Design the tie between the left and right landing legs of a drone; each machine has two, so 400 a year. Datum: the middle of the line between the legs, x sideways, z up. The 25 mm legs cross that line at x = ±243.6 mm and lean 12.7° from square to it. Clamps with 20 mm bores grip the tie between 17 and 70 mm inboard of each leg's axis. On the rear one, a ground radar with a saddle for a 20 mm round bar sits at the middle, 40 mm lower, over x = ±28 mm, held by two vertical M4 screws at x = ±20 mm; the front one should be interchangeable. A hard landing spreads the legs with 320 N. It works outdoors, wet with crop spray.

Clamps and saddle both fit a 20 mm round, so one bent tube can do everything without a welded bracket. I take 6061 with a 1.5 mm wall, bent soft, then aged to full strength and powder coated.

The middle drops 40 mm to the radar. Bends of 50 mm radius leave it straight for 55 mm to each side, well past the saddle. They also leave about 72 mm straight at each end, more than the 53 mm that a clamp grips. The ends stop 17 mm short of the legs' axes and so clear the leaning tubes.

Because of the drop, the pull also bends the bar: 320 N × 40 mm = 12.8 N m. At the two 4.5 mm radar holes, which cut the top and bottom of the tube, about 260 mm³ is left. That gives 49 MPa, plus 4 MPa of straight pull, before the holes' stress peaks, a fraction of the tube's yield.

The model, in CadQuery:

```python
"""Crossbar."""

import math
import cadquery as cq

HINGE_Z = 615
CLEAR = {3: 3.4, 4: 4.5, 5: 5.5, 6: 6.6}
ROOT_LOW = -8
DECK_T = 3
DECK_LOW = HINGE_Z + ROOT_LOW - DECK_T
BEAM_X = 182
LEG_SPLAY = 13
BAR_D, BAR_WALL, BAR_Z, BAR_DIP, BAR_FLAT, BAR_SHOULDER, BAR_BEND_R, BAR_SHORT = 20, 1.5, 337, 40, 68, 142, 50, 17
RADAR_SCREW_X = 20


def sin(a):
    return math.sin(math.radians(a))


def cos(a):
    return math.cos(math.radians(a))


def both_sides(half):
    """The corners of one side, and their mirror images."""
    return [*half, *[(-c[0], *c[1:]) for c in half[::-1]]]


BAR_DROP = (DECK_LOW - BAR_Z) / cos(LEG_SPLAY)
BAR_X = BEAM_X + BAR_DROP * sin(LEG_SPLAY)
BAR_PATH = both_sides([(BAR_SHORT - BAR_X, 0, 0), (-BAR_SHOULDER, 0, 0), (-BAR_FLAT, 0, -BAR_DIP)])

path = cq.Wire.makePolygon([cq.Vector(*c) for c in BAR_PATH]).fillet(BAR_BEND_R)

screw_holes = (
    cq.Workplane("XY", origin=(0, 0, -BAR_DIP))
    .pushPoints([(side * RADAR_SCREW_X, 0) for side in (-1, 1)])
    .circle(CLEAR[4] / 2)
    .extrude(BAR_D, both=True)
)

bar = (
    cq.Workplane("YZ", origin=BAR_PATH[0])
    .circle(BAR_D / 2)
    .circle(BAR_D / 2 - BAR_WALL)
    .sweep(path)
    .cut(screw_holes)
)

result = bar
```
